This spindle carries a 75 mm grinding wheel on the end of a small motor. Distances run outward from the motor's boss.

- Motor shaft: 5 mm, 16 mm long, flat 2 mm from the axis over its outer 14 mm. A key can reach a screw on it at 6.5 mm.
- Ball bearing, 15 mm bore, from 12.3 to 17.3 mm. It is fitted from the motor's end; its inner ring is 17.9 mm across.
- A wall with a 21 mm hole follows. Screw heads on it reach 20.7 mm.
- Wheel: 10 mm bore, 20 mm wide. With two loose flanges, 28 mm across, and card washers, the pack is 28.6 mm thick. An M10 nut, 8.4 mm high, clamps it.
- Seen from the wheel's end it turns counter-clockwise at up to 8,000 rpm, with 0.115 N·m. A jammed wheel stalls the motor at about 0.45 N·m.
- A knock of 40 N on the wheel's rim.
- The user must be able to hold the spindle while changing wheels.
- 3,000 a year.

The arbor is turned from free-cutting steel 11SMnPb30 and zinc plated. Steel suits the M10 thread, which is undone at every wheel change.

From the motor outward, the hub is 14.8 mm, so the bearing slides over it to a 15.01 mm journal and is pressed against a 17.5 mm collar. The collar passes through the wall and ends 22.5 mm from the boss, which keeps the wheel's flange 1.8 mm off the screw heads.

The wheel is centred on a 9.95 mm stem. The knock acts 14.3 mm from the collar: 40 × 14.3 / 96.7 mm³ = 6 MPa. The thread is right-handed, so the wheel's drag tightens the nut. A neck gives the threading tool room to run out.

The bore is reamed 17 mm deep for 15.5 mm of shaft. It never bottoms, so the bearing alone sets the position along the axis. One M5 set screw on the flat carries the torque.

A broached socket in the end takes a 5 mm hex key to hold the spindle.

The model, in CadQuery:

```python
"""Wheel arbor. Its collar seats on the bearing, and the stone's drag tightens its right-hand M10 thread.
A hex key in its end holds the whole spindle while the stone is changed.
z runs outward from the arbor's motor end, which lies 0.5 mm out from the motor's boss"""

from math import cos, radians, tan
import cadquery as cq

SHEET = 1.2
WALL_X = 2
FRAME_X = 95.5
MOTOR_L = 70.5
BOSS_L = 4.5
SHAFT_D = 5
MOTOR_END, HUB_GAP = FRAME_X - MOTOR_L, 0.5
SHAFT_DRILL = (4.8, 18)
WHEEL_BORE = 10
ARBOR_D, ARBOR_COLLAR, ARBOR_HUB, ARBOR_L, ARBOR_REAM, ARBOR_FIT = 14.8, 17.5, 22, 61, 17, 0.01
ARBOR_SET, ARBOR_SET_Z, ARBOR_KEY, ARBOR_KEY_DRILL = 5, 6, (5.1, 6), (5.1, 8)  # M5 set screw; socket for a 5 mm hex key
STEM_D = 9.95
STEM_THREAD = 13
STEM_RELIEF = (7.8, 4)
ARBOR_X = MOTOR_END - BOSS_L - HUB_GAP
WHEEL_BEARING_BORE = 15
WHEEL_BEARING_W = 5
CARRIER_X = WALL_X + SHEET
ARBOR_SHOULDER = ARBOR_X - CARRIER_X


def turned(*points):
    """Solid of revolution about z from (radius, z) corners."""
    return cq.Workplane("XZ").polyline(points).close().revolve(360, (0, 0), (0, 1))


def drilled(d, depth):
    """A drilled hole from z = 0 downward, with its 118 degree point."""
    return turned((0, 0), (d / 2, 0), (d / 2, -depth), (0, -depth - d / 2 / tan(radians(59))))


hub, fit, collar = ARBOR_D / 2, (WHEEL_BEARING_BORE + ARBOR_FIT) / 2, ARBOR_COLLAR / 2
stem, neck, thread = STEM_D / 2, STEM_RELIEF[0] / 2, WHEEL_BORE / 2
journal, start = ARBOR_SHOULDER - WHEEL_BEARING_W, ARBOR_L - STEM_THREAD

shaft_drill = drilled(*SHAFT_DRILL).rotate((0, 0, 0), (1, 0, 0), 180)
shaft_ream = cq.Workplane("XY").circle(SHAFT_D / 2).extrude(ARBOR_REAM)
set_screw = cq.Workplane("YZ", origin=(0, 0, ARBOR_SET_Z)).circle(ARBOR_SET / 2).extrude(ARBOR_D)
key_drill = drilled(*ARBOR_KEY_DRILL).translate((0, 0, ARBOR_L))
key_socket = (
    cq.Workplane("XY", origin=(0, 0, ARBOR_L))
    .polygon(6, ARBOR_KEY[0] / cos(radians(30)))
    .extrude(-ARBOR_KEY[1])
)

arbor = (
    turned((0, 0), (hub - 0.5, 0), (hub, 0.5), (hub, journal - 0.5), (fit, journal), (fit, ARBOR_SHOULDER), (collar, ARBOR_SHOULDER),
           (collar, ARBOR_HUB), (stem, ARBOR_HUB), (stem, start - STEM_RELIEF[1]), (neck, start - STEM_RELIEF[1]), (neck, start),
           (thread, start), (thread, ARBOR_L - 1), (thread - 1, ARBOR_L), (0, ARBOR_L))
    .cut(shaft_drill)
    .cut(shaft_ream)
    .cut(set_screw)
    .cut(key_drill)
    .cut(key_socket)
)

result = arbor
```
